Cover the belt and the nut under a SCARA's outer arm, so that fingers and dust stay out. Measure forwards from the elbow axis and down from the arm's flat underside.

- Motor pulley: at 114.8, 24 mm across, 10 deep.
- Belt wheel: at 201.5, 69 mm across the belt, 9 deep; its hub, 18 across, reaches 14.5, a washer, 14 across, 16, and the end screw, 8 across, 18.2.
- Both can shift 2 mm along the arm.
- Nut: at 275; a boss 73 across and 11 deep, a bearing 48 across to 19, then a 35 mm nut to 45, whose end stays free.
- Threads: M3 at 145 on the centre line, and at 240, 29 either side.

The lower arm sweeps past 16 mm down, anywhere within 185 mm of the elbow. The shroud must come off downwards past a 38 mm collar on the shaft. No load but handling; 3,000 a year.

With 16 mm free over the lower arm and a pulley 10 mm deep, the tail can only be a shallow tray. It is 14 mm deep with a 2 mm wall, which leaves 2 mm on each side of its floor. Only beyond 185 mm, clear of the lower arm, does a keel go down to 25 mm, to house the wheel's hub and end screw. The keel's round end is centred 1 mm behind the wheel's axis, to suit the wheel's full shift: centred on the axis, it would have the chamfered edge of the turning hub run 0.1 mm into it with the wheel fully back. Set back, it leaves the hub 0.9 mm and still stays beyond 185.

The tail follows the belt: 37 mm wide at the motor, 77 at the wheel, so the belt clears its sides when the parts shift. Round the nut it becomes a bowl 85 mm across, then steps in to a 58 mm sleeve that ends 41 mm down. The sleeve's 40 mm opening lets the collar through.

The shape is a drafted shell open at the top, which suits moulding in ABS at this number. The three screws sit in wells and clamp the 2 mm wall straight against the arm.

The model, in CadQuery:

```python
"""Shroud."""

import math
import cadquery as cq

ARM2 = 275
CLEAR = {3: 3.4, 4: 4.5, 5: 5.5, 6: 6.6, 8: 9, 10: 10.5}


def polar(radius, angle, centre=(0, 0)):
    return centre[0] + radius * math.cos(math.radians(angle)), centre[1] + radius * math.sin(math.radians(angle))


def both_sides(*points):
    return [(x, side * y) for x, y in points for side in (1, -1)]


def slope(angle):
    return math.tan(math.radians(angle))


QUILL = (ARM2, 0)
BELT_PITCH = 3
ROLL_1 = {"small": 20, "large": 70, "length": 315}
ROLL_2 = {"small": 22, "large": 66, "length": 285}


def pitch_r(teeth):
    return teeth * BELT_PITCH / math.tau


def centres(small, large, length):
    free = length - BELT_PITCH * (small + large) / 2
    return round((free + math.sqrt(free**2 - 8 * (pitch_r(large) - pitch_r(small)) ** 2)) / 4, 1)


SPINDLE_X = ARM2 - centres(**ROLL_2)
J4_X = SPINDLE_X - centres(**ROLL_1)
SHROUD_WALL, SHROUD_TAIL_R, SHROUD_W, SHROUD_H, KEEL_H = 2, 18.5, 38.5, 14, 25
BOWL_R, BOWL_BLEND, SLEEVE_R, SLEEVE_H, SLEEVE_BORE = 42.5, 20, 29, 41, 40
CHIN_R, CHIN_CONE, CHIN_H, CHIN_FLAT = (39, 31.5), (17.5, 23.5), 26.5, 32.5  # the step, cone and band between bowl and sleeve, with a flat at the nose
SHROUD_CORNER = SHROUD_WALL / 2  # inside, where its walls meet
SHROUD_SCREWS = [(145, 0), *both_sides((240, 29))]


def polygon(points):
    """A sketch through (x, y) or (x, y, corner radius)."""
    sketch = cq.Sketch().polygon([p[:2] for p in [*points, points[0]]])
    for x, y, radius in (p for p in points if len(p) == 3):
        sketch = sketch.reset().vertices(cq.selectors.NearestToPointSelector((x, y, 0))).fillet(radius)
    return sketch.reset()


def drafted(*outlines):
    """A ruled solid through the outlines."""
    return cq.Workplane(obj=cq.Solid.makeLoft(list(outlines), True))


def link(z, x0, r0, x1, r1):
    """Two circles on the x axis and their outer tangents."""
    angle = math.degrees(math.acos((r0 - r1) / (x1 - x0)))
    a, b = both_sides(polar(r0, angle, (x0, 0))), both_sides(polar(r1, angle, (x1, 0)))
    return (
        cq.Workplane("XY", origin=(0, 0, z))
        .moveTo(*a[0])
        .threePointArc((x0 - r0, 0), a[1])
        .lineTo(*b[1])
        .threePointArc((x1 + r1, 0), b[0])
        .close()
        .val()
    )


def shroud_body(wall):
    """The shroud as a solid, that far inside its skin: tail over the belt, keel over the wheel's hub, bowl round the nut."""
    def tail(z, inset):
        tail_r, width, bowl_r = SHROUD_TAIL_R - inset, SHROUD_W - inset, BOWL_R - inset
        angle = math.degrees(math.acos((tail_r - width) / (SPINDLE_X - J4_X)))
        blend = 180 - math.degrees(math.asin((SHROUD_W + BOWL_BLEND) / (BOWL_R + BOWL_BLEND)))
        end = both_sides(polar(tail_r, angle, (J4_X, 0)))
        shoulder = both_sides(polar(width, angle, (SPINDLE_X, 0)))
        side = both_sides((SPINDLE_X, width))
        neck = both_sides((polar(BOWL_R + BOWL_BLEND, blend, QUILL)[0], width))
        bowl = both_sides(polar(bowl_r, blend, QUILL))
        return (
            cq.Workplane("XY", origin=(0, 0, z))
            .moveTo(*end[0])
            .threePointArc((J4_X - tail_r, 0), end[1])
            .lineTo(*shoulder[1])
            .tangentArcPoint(side[1], relative=False)
            .lineTo(*neck[1])
            .tangentArcPoint(bowl[1], relative=False)
            .threePointArc((ARM2 + bowl_r, 0), bowl[0])
            .tangentArcPoint(neck[0], relative=False)
            .lineTo(*side[0])
            .tangentArcPoint(shoulder[0], relative=False)
            .close()
            .val()
        )

    def keel(z, inset):
        return link(z, SPINDLE_X - 1, 14.5 - inset, ARM2, 34 - inset)  # set back, to clear the hub with the wheel fully back

    (step, band), floor, root = (r - wall for r in CHIN_R), wall - SHROUD_H, SHROUD_CORNER + wall / 4
    body = (
        drafted(keel(wall - KEEL_H, 6.5 + 0.65 * wall), keel(3 - SHROUD_H, 1.1 * wall))
        .faces("<Z").edges().fillet(3 - wall)
    )
    body = body.union(
        drafted(tail(floor, wall + 0.7), tail(0, wall))
        .faces("<Z").edges().fillet(max(2.5 - wall, SHROUD_CORNER))
    )
    underside = body.faces("|Z").filter(lambda f: abs(f.Center().z - floor) < 0.01).val()
    body = body.newObject(underside.innerWires()[0].Edges()).fillet(SHROUD_CORNER + wall)

    chin = [
        (0, wall - SLEEVE_H),
        (SLEEVE_R - wall, wall - SLEEVE_H, max(1.5 - wall, SHROUD_CORNER)),
        (SLEEVE_R + 0.3 - wall, wall - CHIN_H, 0.5 + wall / 4),
        (band - 0.2, wall - CHIN_H, 1 - wall / 4),
        (band, wall / 2 - CHIN_CONE[1], root),
        (step - 0.2, wall / 2 - CHIN_CONE[0], 3 - wall),
        (step, floor + 0.1, root),
        (step + root, floor + 0.1),
        (0, 0),
    ]
    flat = [(CHIN_FLAT - wall - 0.5, -CHIN_H), (BOWL_R, -CHIN_H), (BOWL_R, floor), (CHIN_FLAT - wall, floor, root)]
    nose = cq.Workplane("XZ", origin=(ARM2, 0, 0))
    body = body.union(nose.placeSketch(polygon(chin)).revolve(360, (0, 0, 0), (0, 1, 0)))
    body = body.cut(nose.placeSketch(polygon(flat)).extrude(BOWL_R, both=True))

    depth = KEEL_H + wall - SHROUD_WALL
    wells = (
        cq.Workplane("XY", origin=(0, 0, -KEEL_H))
        .pushPoints(SHROUD_SCREWS)
        .circle(3.5 + wall + depth * slope(1))
        .extrude(depth, taper=1)
    )  # screw wells
    return body.cut(wells)


sleeve_bore = cq.Workplane("XY", origin=(ARM2, 0, -SLEEVE_H)).circle(SLEEVE_BORE / 2).extrude(2 * SHROUD_WALL)
screw_holes = cq.Workplane("XY").pushPoints(SHROUD_SCREWS).circle(CLEAR[3] / 2).extrude(-SHROUD_WALL)

result = shroud_body(0).cut(shroud_body(SHROUD_WALL)).cut(sleeve_bore).cut(screw_holes)
```
